Please design the foot that ties our parts washer to the concrete. The cabinet stands on a plinth whose end faces are vertical webs of 3 mm mild steel, 120 high, starting at the floor. Four feet join these faces to the floor, each with one M10 anchor that is set on site once the cabinet is in place. One rear foot sits 800 from the cabinet's centreline, under the service bay, which leaves 153 above the floor and reaches 843 out from that line with its insulation. When a loaded basket runs hard onto its end stops, the cabinet is shoved with 7.5 kN for an instant, square to the plinth's end faces. Count on a quarter of that, 1.9 kN, at each foot. The floor is often wet with detergent, and the anchor nut gets tightened again now and then. Don't reach more than 60 mm out from the plinth, or people will trip. We need 160 a year.

The foot is an angle, laser-cut and folded from 4 mm stainless 304. The anchor nut would scrape paint off a mild steel foot, and the wet floor would then rust it.

The flat leg reaches 40 mm out, inside the 60 allowed. Its 11 mm hole takes the M10 anchor, 25 mm from the plinth's face. The bend ends 8 mm from that face, so a 20 mm washer lies flat and a socket fits over the nut.

The upright leg is 48 high and 36 wide, and lies flat on the web, where its edges are welded. The shove runs along the flat leg. Beside the hole (36 − 11) × 4 = 100 mm² remains, so 1.9 kN gives 19 MPa. The bend carries more. The side welds start where it ends, 8 mm up, and the flat leg pulls at 2 mm, so 1.9 kN × 6 mm = 11.4 N·m bends a section of 36 × 4² / 6 = 96 mm³. That gives 119 MPa. 304 yields at about 210 MPa, so 4 mm holds, but a 2 mm foot with a 2 mm bend radius would reach 238 MPa and yield. The side welds must run right down to the bend.

The rear foot at the service bay is welded on at 878 from the centreline, 78 mm further out than the 800 in the brief. At 800 only 149 mm would be free above its flat leg, and a hammer drill with its bit needs over 300. At 878 its anchor stands 35 mm clear of the bay's insulation. The foot's outer edge then lies at 896, and the plinth's face runs on to 900, which leaves 4 mm for the side weld. The model shows only the foot itself, so a note at its head gives this position.

The model, in OpenSCAD:

```openscad
// Anchor foot.
// The rear one at the service bay is welded on at 878 from the cabinet's
// centreline, so that its anchor can be drilled from above.

$fn = 96;

t = 4;          // sheet thickness and inner bend radius
width = 36;
foot_length = 40;
height = 48;
hole_d = 11;
hole_x = -25;
eps = 0.1;

function arc(centre, r, from, to, steps = $fn / 4) =
    [for (i = [0 : steps])
        let (a = from + (to - from) * i / steps)
        centre + r * [cos(a), sin(a)]];

// The section of bent sheet: the bend has an inner radius of t.
module folded() {
    bend = [-2 * t, 2 * t];
    polygon(concat(
        [[-foot_length, 0]],
        arc(bend, 2 * t, -90, 0),
        [[0, height], [-t, height]],
        arc(bend, t, 0, -90),
        [[-foot_length, t]]
    ));
}

module foot() {
    difference() {
        rotate([90, 0, 0])
            linear_extrude(height = width, center = true)
                folded();
        translate([hole_x, 0, -eps])
            cylinder(d = hole_d, h = t + 2 * eps);
    }
}

foot();
```
